- Closes the rod end of an air cylinder, guides the rod, admits air and stops the piston.
- Datum: mounting face 0, barrel positive. Barrel face at 33, bore 40; the piston's buffer stops at 39.
- A 20.25 mm cushion boss enters to 15.5.
- Customer's side: 35 d11 collar, G1/4 port on top. The retracted rod's flats end at −21.8.
- Four M6 screws on a 38 square: heads 9 × 26.5, below the mounting face; shanks 22, reaching 16 into the barrel.
- Holds a 16 × 18 × 20 bush, a 26 × 10.7 rod seal with a 27.8 bead, a 28 × 4.6 cushion seal and a 37.5 × 1.5 O-ring.
- 12 bar, peaks of 25; blows of 5 kN; 172 N sideways on the bush.
- Room: 60 square. Our die castings are sound only to 7 mm of wall.
- 20,000 a year.

The pocket for the boss is 21.5 mm wide, and the metal round it is more than 11 mm thick. That is beyond our sound die castings, so the cap is forged in 6061-T6, with 1° of draft.

A 39.9 mm spigot centres the cap in the bore. Spigot, pocket and bush seat are turned in one chucking, which keeps the rod in line with the barrel. The pocket's floor at 14 leaves the boss 1.5 mm. The bush sits behind it, from 12.5 to −7.5.

The rod seal fills an 11 mm seat in the nose, where its bead snaps into a 28 mm groove. The nose ends at −21.5, so the retracted rod's flats stay outside the seal.

The screw holes are 9.5 mm wide to a depth of 27, which sinks the heads by 0.5 mm and leaves 6 mm of metal under them.

The model, in CadQuery:

```python
"""Front cap."""

from math import asin, cos, degrees, dist, radians, sin, sqrt, tan
import cadquery as cq

BORE = 40
WIDTH = 54
SCREW_SQUARE = 38
COLLAR_D = 34.85  # 35 d11
PORT_D, PORT_CORE = 13.16, 11.8  # G1/4, ISO 228-1
PORT_TAPPED, PORT_DRILLED = 15, 18  # 12.5 of full thread and the tap's lead
CAP_L, CAP_D, CAP_LOBE = 33, 45, 13.5
CORNER_R, FORGE_R = 7.5, 2
DRAFT = 1
EDGE, BREAK = 0.5, 0.3
PAD_W, PAD_START, PAD_R = 37.5, 8, 2
PORT_X, PORT_Z, PORT_MOUTH = -4, 22.5, 13.8
HEAD_HOLE = 9.5
NOSE_L, COLLAR_L, NOSE_D, NOSE_TIP = 21.5, 10.5, 33.5, 33
RUNOUT_ID, RUNOUT_D, RUNOUT_DEPTH = 37, 39, 0.5  # relief round the collar, just outside its turning stock
HEAD_SEAT, SHANK_HOLE = 27, 6.6
SPIGOT_PLAY = 0.1
SPIGOT_L = 6
GLAND_DEPTH = 1.15
GLAND_W = 2
SPIGOT_GLAND_Z = CAP_L + 3.3
MOUTH_D, MOUTH_L, CUSHION_GROOVE_D, CUSHION_GROOVE_W = 24, 1.5, 28, 5  # the cushion seal floats behind the mouth
POCKET_D, POCKET_FLOOR, ROD_HOLE = 21.5, 14, 17  # takes the cushion boss
BUSH_D = 18
BUSH_L = 20
WIPER_D = 26
WIPER_L = 11
BEAD_D, BEAD_W, BEAD_Z, BEAD_RAMP = 28, 2, 3, 2  # groove that keeps the rod seal; its lip leaves it by the ramp
LEAD_L = 1.5
LEAD_ANGLE = 25
CORNERS = [(x * SCREW_SQUARE / 2, y * SCREW_SQUARE / 2) for x, y in ((1, 1), (-1, 1), (-1, -1), (1, -1))]
PORT_AT = (PORT_X, WIDTH / 2, PORT_Z)
CAP_END = CAP_L + SPIGOT_L
CUSHION_Z = CAP_END - MOUTH_L - CUSHION_GROOVE_W  # the face that the cushion seal shuts on
BUSH_Z = POCKET_FLOOR - LEAD_L - BUSH_L


def taper(length, angle):
    """What a diameter changes over this length of cone."""
    return 2 * length * tan(radians(angle))


LEAD = taper(LEAD_L, LEAD_ANGLE)
SPIGOT_D = BORE - SPIGOT_PLAY
NOSE = [(NOSE_TIP - 2 * EDGE, -NOSE_L), (NOSE_TIP, EDGE - NOSE_L), (NOSE_D, -COLLAR_L - EDGE), (COLLAR_D, -COLLAR_L), (COLLAR_D, 0)]
SPIGOT = [(SPIGOT_D - 2 * BREAK, CAP_END), (SPIGOT_D, CAP_END - BREAK), (SPIGOT_D, CAP_L)]
POCKET = [(MOUTH_D + 2 * BREAK, CAP_END), (MOUTH_D, CAP_END - BREAK), (MOUTH_D, CUSHION_Z), (POCKET_D + BREAK, CUSHION_Z),
          (POCKET_D, CUSHION_Z - BREAK), (POCKET_D, POCKET_FLOOR)]
BUSH_SEAT = [(BUSH_D + LEAD, POCKET_FLOOR), (BUSH_D, POCKET_FLOOR - LEAD_L), (BUSH_D, BUSH_Z), (ROD_HOLE, BUSH_Z)]
WIPER_SEAT = [(WIPER_D + LEAD, -NOSE_L), (WIPER_D, LEAD_L - NOSE_L), (WIPER_D, WIPER_L - NOSE_L), (ROD_HOLE, WIPER_L - NOSE_L)]
BEAD_EXIT = [(BEAD_D, BEAD_Z + BEAD_W - NOSE_L), (WIPER_D, BEAD_Z + BEAD_W + BEAD_RAMP - NOSE_L)]
SPIGOT_GLAND = (BORE - 2 * GLAND_DEPTH, SPIGOT_GLAND_Z - GLAND_W / 2, SPIGOT_GLAND_Z + GLAND_W / 2)
CUSHION_GROOVE = (CUSHION_GROOVE_D, CUSHION_Z, CUSHION_Z + CUSHION_GROOVE_W)


def turned(*contour, plane="XZ", origin=(0, 0, 0)):
    """A closed half section of (diameter, height) points, revolved."""
    points = [(d / 2, h) for d, h in contour]
    return cq.Workplane(plane, origin=origin).polyline(points).close().revolve(360, (0, 0, 0), (0, 1, 0))


def to_axis(*contour):
    """All that lies between a contour and the axis."""
    return turned((0, contour[0][1]), *contour, (0, contour[-1][1]))


def band(d, z0, z1, other_d=0):
    return turned((d, z0), (d, z1), (other_d, z1), (other_d, z0))


def tapped_hole(d, core, mouth_d, thread, drilled):
    """A blind tapped hole with a 90 degree countersink, going down along -y from the port's face."""
    point = core / 2 / tan(radians(59))
    return turned((0, 0), (mouth_d, 0), (d, -(mouth_d - d) / 2), (d, -thread), (core, -thread), (core, -drilled),
                  (0, -drilled - point), plane="XY", origin=PORT_AT)


def lobed(z, inset=0):
    """Outline of a round wall with four diagonal screw lobes, filled out to a flat on the port side."""
    corner = WIDTH / 2 - CORNER_R
    tip_x = WIDTH / 2 - FORGE_R
    tip_y = tip_x - sqrt(2) * (CAP_LOBE / 2 - FORGE_R)
    root = CAP_D / 2 + FORGE_R
    neck = 45 - degrees(asin((CAP_LOBE / 2 + FORGE_R) / root))
    root_x, root_y = root * cos(radians(neck)), root * sin(radians(neck))

    # one side of the wall, counterclockwise: centre, radius, start and end angle of each arc
    side = [
        (corner, -corner, CORNER_R, -90, 0),
        (tip_x, -tip_y, FORGE_R, 0, 45),
        (root_x, -root_y, FORGE_R, 225, 180 - neck),
        (0, 0, CAP_D / 2, -neck, neck),
        (root_x, root_y, FORGE_R, 180 + neck, 135),
        (tip_x, tip_y, FORGE_R, -45, 0),
    ]
    arcs = [(turn, *arc) for turn in (180, 270, 0) for arc in side] + [(90, *side[0])]

    end = (-corner, WIDTH / 2 - inset)
    outline = cq.Workplane("XY", origin=(0, 0, z)).moveTo(*end)
    for turn, x, y, r, a0, a1 in arcs:
        r += inset if a1 < a0 else -inset  # hollow arcs grow as the outline shrinks
        c, s = cos(radians(turn)), sin(radians(turn))
        points = []
        for a in (a0, (a0 + a1) / 2, a1):
            px, py = x + r * cos(radians(a)), y + r * sin(radians(a))
            points.append((px * c - py * s, px * s + py * c))
        if dist(end, points[0]) > 0.001:
            outline = outline.lineTo(*points[0])
        outline = outline.threePointArc(points[1], points[2])
        end = points[2]
    return outline.close().val()


def port_pad():
    """The level pad round the port, widest at the spigot end."""
    foot_w = PAD_W - taper(CAP_L - PAD_START, 2 * DRAFT)
    return (
        cq.Workplane("XZ", origin=(0, WIDTH / 2, 0))
        .polyline([(-foot_w / 2, PAD_START), (foot_w / 2, PAD_START), (PAD_W / 2, CAP_L), (-PAD_W / 2, CAP_L)])
        .close()
        .extrude(PAD_R)
        .edges("|Y").edges("<Z").fillet(PAD_R)
    )


def cap_body():
    """The drafted block with its level port pad."""
    block = cq.Solid.makeLoft([lobed(0, taper(CAP_L, DRAFT) / 2), lobed(CAP_L)], True)
    return (
        cq.Workplane(obj=block)
        .faces("<Z").edges().fillet(BREAK)
        .union(port_pad())
        .cut(turned((RUNOUT_ID, 0), (RUNOUT_ID + RUNOUT_DEPTH, RUNOUT_DEPTH), (RUNOUT_D - 2 * RUNOUT_DEPTH, RUNOUT_DEPTH),
                    (RUNOUT_D, 0)))
    )


def cap(collar):
    """The block with its collar, spigot, cushion pocket, port and screw holes."""
    return (
        cap_body()
        .union(to_axis(*collar))
        .union(to_axis(*SPIGOT))
        .cut(band(*SPIGOT_GLAND, BORE))
        .cut(to_axis(*POCKET))
        .cut(band(*CUSHION_GROOVE))
        .cut(tapped_hole(PORT_D, PORT_CORE, PORT_MOUTH, PORT_TAPPED, PORT_DRILLED))
        .copyWorkplane(cq.Workplane("YX"))
        .pushPoints(CORNERS)
        .cboreHole(SHANK_HOLE, HEAD_HOLE, HEAD_SEAT)
    )


front = (
    cap(NOSE)
    .cut(to_axis(*WIPER_SEAT, *BUSH_SEAT[::-1]))
    .cut(to_axis((BEAD_D, BEAD_Z - NOSE_L), *BEAD_EXIT))
)

result = front
```
